A lift cylinder with a 50 mm barrel stands beside the upright of a stacker's mast, its axis 29 mm from the upright's flat web. It rests on its own foot, but at two heights it must be kept from bowing away when the ram pushes with 17.6 kN; take 2 % of that, 350 N, as side load. The web has M8 threads 40 mm to either side of the axis, 15 mm deep. The barrel's upper end is wider than 50 mm, so whatever holds it has to go on from the side. With two cylinders a truck, that makes 600 a year.

A bent strap would need a press tool for its tight ears. Cut edgewise from 15 mm plate, the same shape comes off the laser with no bending: a U round the barrel with two feet. S235 is enough. The pull in each leg of 7 × 15 mm is only 175 / 105 = 1.7 MPa, but the barrel also bends the U where it bears on its middle. Taken as a straight beam between the legs, 57.4 mm apart, that's 350 × 57.4 / 4 = 5020 N mm on a section modulus of 15 × 7² / 6 = 122.5 mm³, or 41 MPa against a yield of 235 MPa.

The inside is 50.4 mm wide, 0.2 mm clear of the barrel on each side. It steadies the tube without clamping it, so the barrel can stretch lengthwise and isn't squeezed out of round under the piston seal. Toward the upright the U is open: at the lower strap the barrel can move 4 mm before the web itself stops it, at the upper one only about 1 mm, since the barrel's wider end, 56 mm across and just above that strap, meets the web first.

The feet are 20 mm deep and reach 50 mm from the axis. An M8 × 30 screw passes through each and has 10 mm of thread in the web. The 9 mm holes are drilled through the plate's edge afterwards and leave 3 mm of steel on either side, which is why the plate isn't thinner.

The model, in CadQuery:

```python
"""Cylinder strap."""

import cadquery as cq

SIDES = (-1, 1)
CLEAR = {3: 3.4, 4: 4.5, 5: 5.5, 6: 6.6, 8: 9, 10: 11, 12: 13.5, 16: 17.5}  # clearance holes
OUTER_X = 341
RAM_X = 370
BARREL_D = 50
STRAP_T = 15
STRAP_EAR = 20
STRAP_SCREW_Y = 40


def make_cylinder_strap():
    web, r = OUTER_X - RAM_X, BARREL_D / 2 + 0.2
    start = cq.Workplane("XY", origin=(web, 0, 0))
    bow = (
        start.box(r + 7 - web, 2 * (r + 7), STRAP_T, centered=(False, True, False))
        .edges("|Z and >X")
        .fillet(r + 6)
    )
    ears = (
        start.box(STRAP_EAR, 2 * (STRAP_SCREW_Y + 10), STRAP_T, centered=(False, True, False))
        .edges("|Z and >X")
        .fillet(3)
    )
    barrel = (
        cq.Workplane("XY")
        .moveTo(web, r)
        .lineTo(0, r)
        .threePointArc((r, 0), (0, -r))
        .lineTo(web, -r)
        .close()
        .extrude(STRAP_T)
    )
    screws = (
        cq.Workplane("YZ", origin=(web, 0, STRAP_T / 2))
        .pushPoints([(s * STRAP_SCREW_Y, 0) for s in SIDES])
        .circle(CLEAR[8] / 2)
        .extrude(STRAP_EAR)
    )
    return bow.union(ears).cut(barrel).cut(screws)


result = make_cylinder_strap()
```
